A toy dinosaur's soft rubber tail is pushed through a hole in the rump and held by a flange that folds on the way in. This part stops the flange from folding again when a child pulls the tail.

- Datum: the outer face of the rump's wall, on the tail's axis.
- The tail's root has a bore of 5.0 mm at its deep end, 4 mm outside the datum, widening to 5.17 mm at its mouth, 4.2 mm inside the datum. Beyond the deep end it narrows.
- The rubber round the mouth is a flat ring, 8 mm across.
- A fixed wall inside the toy comes to about 6 mm from the datum, measured along the axis.
- It is pressed in by hand from inside, before the body is closed, and is never removed.
- Production is 200,000 a year.

The plug only has to be stiffer than the rubber and stay where it is put. Moulded ABS does both. Its shank is 0.07 mm larger than the bore and has the same draft, so it grips along its whole length. It ends 0.5 mm short of the bore's step, with a 0.7 mm chamfer to find the hole.

A 7.6 mm head, 1.2 mm thick, lies on the rubber ring and stops the plug from going too deep. The head ends 5.4 mm inside the datum. The fixed wall is then about 0.6 mm behind the head, so the plug can't work its way out, and it needs no barb or glue.

A 2.5 mm hole from the head's side leaves walls of about 1.3 mm, which cool evenly. The mould parts under the head, and nothing is undercut.

CAD program (build123d, mm):

```python
"""Tail plug. Pressed into the tail's root from inside the back; the motor's end wall stands behind it."""

import math
from build123d import *

DRAFT = 0.6  # degrees, on ribs, bosses and bores
LEAD_IN = 0.35
BODY_WALL = 1.5
TAIL_FLANGE = (12, 1.4, 1.3)
TAIL_CORE = (5, 4), (2.4, 13)  # across and deep: the plug's seat, and the end of the cone beyond it
TAIL_PLUG_HEAD, TAIL_PLUG_PRESS = (7.6, 1.2), 0.1
TAIL_ROOT = BODY_WALL + sum(TAIL_FLANGE[1:])


class Pin(BasePartObject):
    """A round boss, peg or bore along Z. nose chamfers its tip; mouth flares its root, as a bore's lead-in."""

    def __init__(self, d, root, tip, mode=Mode.ADD, draft=DRAFT, nose=0, mouth=0):
        way, r = math.copysign(1, tip - root), lambda z: d / 2 + abs(tip - z) * math.tan(math.radians(draft))
        foot = [(r(root) + mouth, root)] * bool(mouth) + [(r(root + way * mouth), root + way * mouth)]
        end = [(r(tip - way * nose), tip - way * nose)] + [(d / 2 - nose, tip)] * bool(nose)
        section = Face(Wire.make_polygon([(x, 0, z) for x, z in ((0, root), *foot, *end, (0, tip))]))
        super().__init__(Solid.revolve(section, 360, Axis.Z), mode=mode)


CUT = Mode.SUBTRACT

(seat, seat_end), (head, thick) = TAIL_CORE[0], TAIL_PLUG_HEAD
with BuildPart() as plug:
    Pin(seat + TAIL_PLUG_PRESS - 0.02, -TAIL_ROOT, seat_end - 0.5, nose=2 * LEAD_IN)
    Pin(head, -TAIL_ROOT, -TAIL_ROOT - thick, draft=0)
    Pin(seat / 2, -TAIL_ROOT - thick, seat_end - 0.5 - thick, CUT)

result = plug.part
```
